- Holds the lower end of a coil spring on the back of a valve gate.
- Datum: the gate's flat back, a 304L plate, at the gate's vertical centre line.
- Spring: 36 mm outside, axis vertical and 24.9 mm behind the datum. Its lower end rests 99.5 mm below the gate's centre.
- Spring force: 500 to 720 N, downward. The spring's upper end shifts 4 mm back and forth at each cycle, and the lower end must not walk.
- A frame behind the gate comes as near as 47.9 mm to the datum.
- Joined for good to the gate, before the gate is finished.
- High vacuum, electropolished surroundings, 150 °C.
- 60 a year.

This is a small shelf, so a block milled from 304L bar and stitch welded to the gate is enough. The stitches leave gaps through which gas can escape from the joint.

The block is 46 mm wide and 46 deep, which leaves 1.9 mm to the frame at its nearest. A cup of 37 mm, 4 mm deep, holds the 36 mm spring so its end cannot walk when the top shifts. Behind the cup 2.6 mm of wall remains.

The height is 16 mm, with 12 left under the spring. At the gate the bending is 720 × 24.9 = 17.9 N·m on 1,960 mm³, or 9 MPa, so short welds suffice and little heat goes into the gate.

The part in CadQuery (millimetres):

```python
"""Spring seat."""

import cadquery as cq

SEAT_RISE = 3
CAVITY = 110
GATE_WEB = 16
GATE_GAP = 0.1
SPRING_Y = -11
CUP_D = 37
CUP_DEPTH = 4
SEAT_W, SEAT_H, SEAT_T = 46, 16, 46
GATE_Y = SEAT_RISE + GATE_GAP - CAVITY / 2

result = (
    cq.Workplane("XY")
    .box(SEAT_W, SEAT_T, SEAT_H, centered=(True, False, True))
    .faces(">Z")
    .workplane(origin=(0, SPRING_Y - GATE_Y - GATE_WEB, 0))
    .hole(CUP_D, CUP_DEPTH)
)
```
